A robot arm's turntable needs a piece that joins its servo to its bearing. Heights count from the bearing's underside. The bearing is 10 mm wide with a 70 mm bore, and its inner ring is 77 mm across outside. The servo's horn, 19.5 mm across, faces up at +1 mm, with four M2.5 threads on a 14 mm circle and a centre screw within 8 mm. On top a flat disc must clamp the inner ring, pulled down by eight M3 screws on a 64 mm circle at 30, 45, 135, 150, 210, 225, 315 and 330°. Two leads rise through a 12 mm way, 21 mm from the axis at 0°. Below, screw heads reach up to −1.7 mm at a radius of 34 mm, and the servo's case up to −1.6 mm within a radius of 31 mm. The servo gives up to 2.94 N m, and the arm tips the turntable with 4.2 N m. Make 1,500 a year.

The bearing seat and the horn's pilot must be concentric, so I turn both from 6061 and then drill the holes.

The outside is 70.02 mm, a press fit in the inner ring, and stops at a lip 75 mm across, which stays on that ring. The lip is 1.2 mm thick and clears the servo's case below by 0.4 mm and the screw heads by 0.5 mm. The top ends at 9.85 mm, 0.15 mm under the bearing's face, so the disc bears on the ring and clamps it.

A 58 mm pocket leaves a 6 mm wall, with 1.5 mm of metal on each side of the M3 threads. The web at the bottom has a recess of 19.6 mm, 0.8 mm deep, that centres the horn, and is 2 mm thick above it. At stall each horn screw must resist 2.94 / 0.007 / 4 = 105 N by friction.

Six 12 mm windows pierce the web: one passes the leads, the others save mass.

The model, in FreeCAD:

```python
"""Hub. Is pressed into the bearing up to its lip, and sits on the base servo's horn in a pilot recess."""

import math
import FreeCAD as App
import Part
from FreeCAD import Vector

SHEET = 2
LEAD_IN = 0.3
NIP = 0.15  # the hub's top is this much under the bearing's face, so that the disc clamps the inner ring
DECK_Z = 55
BEARING_BORE = 70
BEARING_WIDTH = 10
HUB_SEAT = BEARING_BORE + 0.02
HUB_LIP, HUB_LIP_T, HUB_POCKET, HUB_PILOT, HUB_SCREWS = 75, 1.2, 58, 0.8, 64  # hub inside the bearing
DISC_ANGLES, CRADLE_ANGLES = (45, 135, 225, 315), (30, 150, 210, 330)
LEAD_AT, LEAD_HOLE = 21, 12  # way of the two leads through hub and disc
MOUNT_Z = DECK_Z - 2 * SHEET
HORN = 19.5
HORN_FACE = 5
HORN_CIRCLE = 14
HORN_CLEAR = 2.7
HORN_EYE = 8


def circle_of(diameter, angles):
    return [(diameter / 2 * math.cos(math.radians(a)), diameter / 2 * math.sin(math.radians(a))) for a in angles]


HORN_HOLES = circle_of(HORN_CIRCLE, (0, 90, 180, 270))
HUB_HORN = MOUNT_Z + HORN_FACE - DECK_Z  # the horn's face over the bearing's underside
HUB_TOP, HUB_PILOT_D, HUB_CHAMFER = BEARING_WIDTH - NIP, HORN + 0.1, 0.5
HUB_HOLES = circle_of(HUB_SCREWS, DISC_ANGLES + CRADLE_ANGLES)
HUB_WINDOWS = circle_of(2 * LEAD_AT, range(0, 360, 60))

bore, pocket, pilot, web = HUB_SEAT / 2, HUB_POCKET / 2, HUB_PILOT_D / 2, HUB_HORN - HUB_PILOT
points = [(HORN_EYE / 2, HUB_HORN), (pilot, HUB_HORN), (pilot, web + LEAD_IN), (pilot + LEAD_IN, web), (pocket, web), (pocket, -HUB_LIP_T),
          (HUB_LIP / 2, -HUB_LIP_T), (HUB_LIP / 2, 0), (bore, 0), (bore, HUB_TOP - HUB_CHAMFER), (bore - HUB_CHAMFER, HUB_TOP),
          (pocket, HUB_TOP), (pocket, HUB_HORN + SHEET), (HORN_EYE / 2, HUB_HORN + SHEET)]
profile = Part.Face(Part.makePolygon([Vector(x, 0, z) for x, z in points + points[:1]]))
hub = profile.revolve(Vector(0, 0, 0), Vector(0, 0, 1), 360)

drills = []
for holes, d in ((HUB_HOLES, 3), (HUB_WINDOWS, LEAD_HOLE), (HORN_HOLES, HORN_CLEAR)):
    for x, y in holes:
        drills.append(Part.makeCylinder(d / 2, HUB_TOP + HUB_LIP_T + 2, Vector(x, y, -HUB_LIP_T - 1)))
hub = hub.cut(drills)

result = hub
Part.show(result)
```
